- Job: lets the leg of a carton taping machine be set in height by hand over 180 mm, then holds it by grip.
- Datum: the outer vertical corner of the fixed post, at floor level.
- Fixed post: a folded channel in 3 mm mild steel, open towards the machine. The outer faces of its two lips lie 82 mm from the corner, at right angles to each other, and the lips end 42 mm from the corner.
- Sliding post: stands inside the fixed one and shows a flat through the opening, at 45 degrees, 94.2 mm from the corner along the diagonal.
- Two M10 bolts with 20 mm washers run along that diagonal, 163 and 241 mm above the floor, into a nut bar inside the sliding post.
- Load: 800 N vertically per leg.
- Room: from 107 to 480 mm above the floor.
- Dry packing hall; 800 a year.

The part has to bridge the post's open corner and give the sliding flat something to be drawn against. I cut it from 3 mm S235 and fold it twice by 45 degrees. The middle becomes the gripping face, 46 mm wide corner to corner, with its inner side exactly on the sliding flat. The two 22 mm feet lie on the outside of the post's lips and overlap them by 11.5 mm, enough to weld along their edges.

Holding 800 N at a friction of 0.15 takes 800 / 0.15 / 2 = 2.7 kN in each bolt, which is light work for M10. The 11 mm holes sit 78 mm apart on a height of 126 mm, so 24 mm remains from each hole's centre to the end. The flat between the bends is about 40 mm wide and seats the 20 mm washers fully.

The model, in build123d:

```python
"""Leg clamp. Origin: the fixed post's outer corner, at the clamp's mid-height, 202 mm above the floor; +x and +y run along the post's sides."""

import math
from build123d import *

Z = Vector(0, 0, 1)
LEAF_T = 0.46
THIN = 1.52
COVER = 1.9
FRAME = 3.04
PLATE = 4.76
BEND_R = {LEAF_T: 2, THIN: 1.5, COVER: 2, FRAME: 3.5, PLATE: 5.5}
CLEAR = {4: 4.5, 5: 5.5, 6: 6.6, 8: 9, 10: 11}
LEG_W = 82
CLAMP_ZS, CLAMP_H, CLAMP_REACH, CLAMP_FOOT = (163, 241), 126, 52.5, 22


def aim(point, way=Z, across=None):
    """A place at the point whose z axis runs along the way."""
    return Plane(origin=Vector(point), x_dir=across, z_dir=Vector(way)).location


def pegs(starts, way, d, length, mode=Mode.ADD):
    with Locations(*[aim(start, way) for start in starts]):
        Cylinder(d / 2, length, align=(Align.CENTER, Align.CENTER, Align.MIN), mode=mode)


def holes(starts, way, d, depth):
    pegs(starts, way, d, depth, Mode.SUBTRACT)


def outline(*corners):
    """A face through corners (x, y), or (x, y, radius) where they are rounded."""
    with BuildSketch() as face:
        area = sum(a[0] * b[1] - b[0] * a[1] for a, b in zip(corners, corners[1:] + corners[:1]))
        Polygon(*[corner[:2] for corner in corners[:: 1 if area > 0 else -1]], align=None)
        for x, y, radius in (corner for corner in corners if len(corner) > 2):
            fillet(face.vertices().sort_by_distance((x, y, 0))[0], radius)
    return face.sketch


def folded(t, *corners):
    """The section of a folded sheet: one face runs through the corners, and the metal lies to its left."""
    points = [Vector(corner) for corner in corners]
    lefts = [Z.cross(b - a).normalized() for a, b in zip(points, points[1:])]
    face, back = [corners[0]], [tuple(points[0] + lefts[0] * t)[:2]]
    for point, a, b in zip(points[1:], lefts, lefts[1:]):
        outer = a.cross(b).Z > 0
        face.append((point.X, point.Y, BEND_R[t] + t * outer))
        back.append((*tuple(point + (a + b) * (t / (1 + a.dot(b))))[:2], BEND_R[t] + t * (not outer)))
    return outline(*face, corners[-1], tuple(points[-1] + lefts[-1] * t)[:2], *back[::-1])


def along_z(section, z0, z1, mode=Mode.ADD):
    extrude(Plane.XY.offset(z0) * section, amount=z1 - z0, dir=Z, mode=mode)


DIAGONAL = Vector(1, 1, 0).normalized()
CLAMP_FACE = (LEG_W + FRAME + CLAMP_REACH) / math.sqrt(2)

out, mid = LEG_W + FRAME, sum(CLAMP_ZS) / 2
with BuildPart() as clamp:
    along_z(folded(FRAME, (out, CLAMP_REACH - CLAMP_FOOT), (out, CLAMP_REACH), (CLAMP_REACH, out), (CLAMP_REACH - CLAMP_FOOT, out)), -CLAMP_H / 2, CLAMP_H / 2)
    holes([DIAGONAL * CLAMP_FACE + Z * (z - mid) for z in CLAMP_ZS], -DIAGONAL, CLEAR[10], FRAME)

result = clamp.part
```
